The door of a benchtop oven hangs on two hinges, each screwed to a front frame of 1.5 mm steel sheet. This part sits behind the sheet and takes the screws.

- Each hinge has two M5 screws, side by side, 26 mm apart. Their midpoint is the datum.
- The door weighs 7.5 kg, and someone may lean on its open edge with 70 N. The lower hinge then carries 7.5 x 9.81 + 70 = 144 N, 50 mm in front of the frame, and the upper one is pulled forward with 110 N.
- Room behind the frame: 33 mm towards the chamber, 26 mm towards the cabinet's side, 17 mm towards the nearer end of the cabinet (top or bottom), and 11 mm deep. Towards the cabinet's mid-height it is free for 50 mm.
- The top and bottom hinges are arranged as mirror images.
- Nobody can hold a nut there once the chamber is in.
- The lower hinge's two screws also earth the door to the frame, so their threads must stay bare metal.
- With two per oven, 2,400 are needed a year.

An M5 thread cut in the frame itself would have 1.5 / 0.8, or under two turns. This plate gives it 5 / 0.8 = 6 turns, and no nut has to be held.

It also spreads the load. The lean puts 144 N x 50 mm = 7.2 N m into the sheet around two screws. The plate is 54 x 60 mm and reaches 47 mm from the screws towards the cabinet's middle, so the pull bears on a broad patch of the frame. Towards the cabinet's end it stops after 13 mm, where room is short. Sideways it reaches 31 mm towards the chamber and 23 mm towards the cabinet's side.

The plate is flat and its threads go right through, so turned over it serves the other hinge. One part covers both.

It is cut from S235, drilled and tapped, then welded behind the frame and coated with the cabinet. The threads are masked before coating, because paint in them could break the door's earth path.

CAD program (OpenSCAD, mm):

```openscad
// Hinge backing. It reaches inward from the screws, to spread a lean on the open door over the frame.

$fn = 96;

HINGE_W = 50;
HINGE_SCREW_PITCH = 26;
BACKING_W = 54;
BACKING_L = 60;
BACKING_T = 5;

module rounded_rectangle(w, l, r) {
    translate([r, r])
        offset(r = r)
            square([w - 2 * r, l - 2 * r]);
}

module plate() {
    linear_extrude(height = BACKING_T)
        difference() {
            translate([HINGE_W / 2 - 2 - BACKING_W, -HINGE_SCREW_PITCH / 2])
                rounded_rectangle(BACKING_W, BACKING_L, 2);
            for (x = [-HINGE_SCREW_PITCH / 2, HINGE_SCREW_PITCH / 2])
                translate([x, 0])
                    circle(r = 2.5);
        }
}

plate();
```
